Oil from a robot's balancing cylinder has to reach a gas accumulator, with instruments and safety fittings on the same line. This part joins them and carries them.

Datum: the middle of four threads on a flat shelf, x to the right as seen from the robot's front, y to the rear.
- Shelf: x −68 to 59, y ±110; M8 threads at x ±43, y ±88, through 18 mm.
- Accumulator, upright: M22 × 1.5, stud 16 long, a ball 172 mm across with its middle 129 mm above its seat, 6.5 kg.
- Pressure gauge and pressure switch, upright: M14 × 1.5, studs 12 long. The gauge is 63 mm across, with its middle 54 mm above its seat; the switch is 22 mm across and 50 mm high.
- Hose elbow, to the right: M18 × 1.5, stud 12 long, 10 mm bore.
- Filling valve, reached from the rear, and bursting disc, blowing forward into the robot: both M14 × 1.5, studs 12 long.

Working pressure is 180 bar, and the disc opens at 250. All six stay connected at all times. The part moves with the robot; 120 a year.

All six fittings share one pressure, so one straight gallery can serve them. I drill it 12 mm wide along the block from both ends, 30 mm above the shelf. The filling valve closes its rear mouth and the bursting disc its front one, so no blanking plugs are needed.

Three 10 mm drillings drop into it from the top, for accumulator, switch and gauge. A fourth comes in from the right for the hose. The gallery lies 20 mm right of centre, which keeps that last one to 35 mm.

The block is 110 × 200 × 85 mm of 6061-T6, milled and drilled. The thinnest wall between oil and air, 11.5 mm, separates the gallery's mouths from screw holes. Only 4.5 mm is left beside the sunk screw heads, but no oil presses there. At 180 bar the thick-cylinder stress in the 11.5 mm wall is about 24 MPa, more where drillings cross.

Four M8 screws pass right through at the corners, with their heads sunk 9 mm. The accumulator stands toward the front, away from the gauge. Its ball overhangs the switch, and clears it by about 10 mm.

The part in build123d (millimetres):

```python
"""Valve block."""

import math
from functools import cache
from typing import NamedTuple
from build123d import *

PITCH = {3: 0.5, 4: 0.7, 5: 0.8, 6: 1, 8: 1.25, 10: 1.5, 12: 1.75, 16: 2, 20: 2.5}
CLEARANCE = {3: 3.4, 4: 4.5, 5: 5.5, 6: 6.6, 8: 9, 10: 11, 12: 13.5, 16: 17.5}
COUNTERBORE = {4: 8, 5: 10, 6: 11, 8: 15, 10: 18, 12: 20, 16: 26}
SPOT_FACE = {5: 11, 10: 22, 16: 30}
UP = (Align.CENTER, Align.CENTER, Align.MIN)
CUT = Mode.SUBTRACT


def facing(way, x=0, y=0, z=0):
    """A place whose z points along one axis of the part."""
    u, w = {"+x": ((0, 1, 0), (1, 0, 0)), "-x": ((0, -1, 0), (-1, 0, 0)), "+y": ((-1, 0, 0), (0, 1, 0)),
            "-y": ((1, 0, 0), (0, -1, 0)), "+z": ((1, 0, 0), (0, 0, 1)), "-z": ((-1, 0, 0), (0, 0, -1))}[way]
    return Location(Plane(origin=(x, y, z), x_dir=u, z_dir=w))


def up(z):
    return Pos(0, 0, z)


def corners_of(width, height):
    return tuple((u * width / 2, v * height / 2) for u, v in ((1, 1), (-1, 1), (-1, -1), (1, -1)))


class Holes(NamedTuple):
    """Like holes. Each place is a mouth, with z out of the metal; a counterbore (d, height) stands above the mouth."""
    places: tuple
    d: float
    depth: float
    kind: str = "drilled"  # or "tapped", "reamed"
    through: bool = True
    counterbore: tuple = ()
    fine: float = 0

    @property
    def pitch(self):
        return self.fine or PITCH[self.d]

    @property
    def core(self):
        return {"tapped": lambda: round(self.d - self.pitch + 0.01, 1), "reamed": lambda: self.d - 0.2, "drilled": lambda: self.d}[self.kind]()

    @property
    def drill_depth(self):
        return self.depth + (2 * self.pitch if self.kind == "tapped" and not self.through else 0)


def holes_at(at, spots, d, depth, kind="drilled", through=True, **more):
    return Holes(tuple(at * Pos(u, v) for u, v in spots), d, depth, kind, through, **more)


class Bolting(NamedTuple):
    """Screws that hold a piece of thickness grip on a face. at is that face, with z toward the heads."""
    size: int
    length: int
    grip: float
    spots: tuple
    at: Location = Location()
    sunk: float = 0
    button: bool = False
    spot_faced: bool = False
    washer: float = 0  # its thickness

    def on(self, at):
        return self._replace(at=at * self.at)

    @property
    def seats(self):
        return tuple(self.at * Pos(u, v, self.grip + self.washer) for u, v in self.spots)

    @property
    def clearance(self):
        recess = ((SPOT_FACE if self.spot_faced else COUNTERBORE)[self.size], self.sunk) if self.sunk else ()
        return holes_at(self.at * up(self.grip), self.spots, CLEARANCE[self.size], self.grip, counterbore=recess)

    @property
    def threads(self):
        return holes_at(self.at, self.spots, self.size, math.ceil(self.length - self.grip - self.washer + 1.5 * PITCH[self.size]), "tapped", False)

    def threads_through(self, wall):
        return holes_at(self.at, self.spots, self.size, wall, "tapped")


PORT = (14, 1.5)
HOSE_THREAD = (18, 1.5)
VALVE_BLOCK = (110, 200, 85)
VALVE_SCREWS = Bolting(8, 90, 76, corners_of(86, 176), sunk=9)
ACCUMULATOR_SPOT = (20, -55)
ACCUMULATOR_THREAD = (22, 1.5)


def outline(plane, corners, radius=0):
    """A sketch through corners (u, v) or (u, v, radius)."""
    with BuildSketch(plane) as sketch:
        Polygon(*(c[:2] for c in corners), align=None)
        for c in corners:
            if r := c[2] if len(c) > 2 else radius:
                fillet(sketch.vertices().sort_by_distance((c[0], c[1], 0))[0], r)
    return sketch.sketch


def spin(corners, at=Location(), mode=Mode.ADD):
    """Revolves a section (radius, height) about the z axis of a place."""
    revolve(outline(Plane.XZ, corners).moved(at), Axis(at.position, Plane(at).z_dir), mode=mode)


def hole_tool(holes):
    r, over = holes.d / 2, 1 if holes.through else 0
    top = holes.counterbore[1] + 0.5 if holes.counterbore else 0.5
    mouth = [(holes.counterbore[0] / 2, top), (holes.counterbore[0] / 2, 0), (r, 0)] if holes.counterbore else [(r, top)]
    point = [(holes.core / 2, -holes.depth), (holes.core / 2, -holes.drill_depth)] if holes.drill_depth > holes.depth else []
    with BuildPart() as tool:
        spin([(0, top), *mouth, (r, -holes.depth - over), *point, (0, -holes.drill_depth - over)])
    return tool.part


def drill(*patterns):
    for holes in patterns:
        tool = hole_tool(holes)
        add([tool.moved(at) for at in holes.places], mode=CUT)


GALLERY_Z, GAUGE_SPOT, SWITCH_SPOT, HOSE_Y = 30, (ACCUMULATOR_SPOT[0], 60), (ACCUMULATOR_SPOT[0], 10), 45
ACCUMULATOR_PORT = holes_at(up(VALVE_BLOCK[2]), (ACCUMULATOR_SPOT,), ACCUMULATOR_THREAD[0], 18, "tapped", False, fine=ACCUMULATOR_THREAD[1])
GAUGE_PORTS = holes_at(up(VALVE_BLOCK[2]), (GAUGE_SPOT, SWITCH_SPOT), PORT[0], 14, "tapped", False, fine=PORT[1])
HOSE_PORT = holes_at(facing("+x", VALVE_BLOCK[0] / 2, HOSE_Y, GALLERY_Z), ((0, 0),), HOSE_THREAD[0], 14, "tapped", False, fine=HOSE_THREAD[1])
FILL_PORT, BURST_PORT = (holes_at(facing(way, ACCUMULATOR_SPOT[0], side * VALVE_BLOCK[1] / 2, GALLERY_Z), ((0, 0),), PORT[0], 14, "tapped", False, fine=PORT[1]) for way, side in (("+y", 1), ("-y", -1)))
GALLERIES = (Holes(ACCUMULATOR_PORT.places + GAUGE_PORTS.places, 10, VALVE_BLOCK[2] - GALLERY_Z, through=False), Holes(HOSE_PORT.places, 10, VALVE_BLOCK[0] / 2 - ACCUMULATOR_SPOT[0], through=False),
             Holes(FILL_PORT.places + BURST_PORT.places, 12, VALVE_BLOCK[1] / 2 + 2, through=False))


@cache
def make_valve_block():
    with BuildPart() as part:
        Box(*VALVE_BLOCK, align=UP)
        drill(VALVE_SCREWS.clearance, *GALLERIES, ACCUMULATOR_PORT, GAUGE_PORTS, HOSE_PORT, FILL_PORT, BURST_PORT)
    return part.part


result = make_valve_block()
```
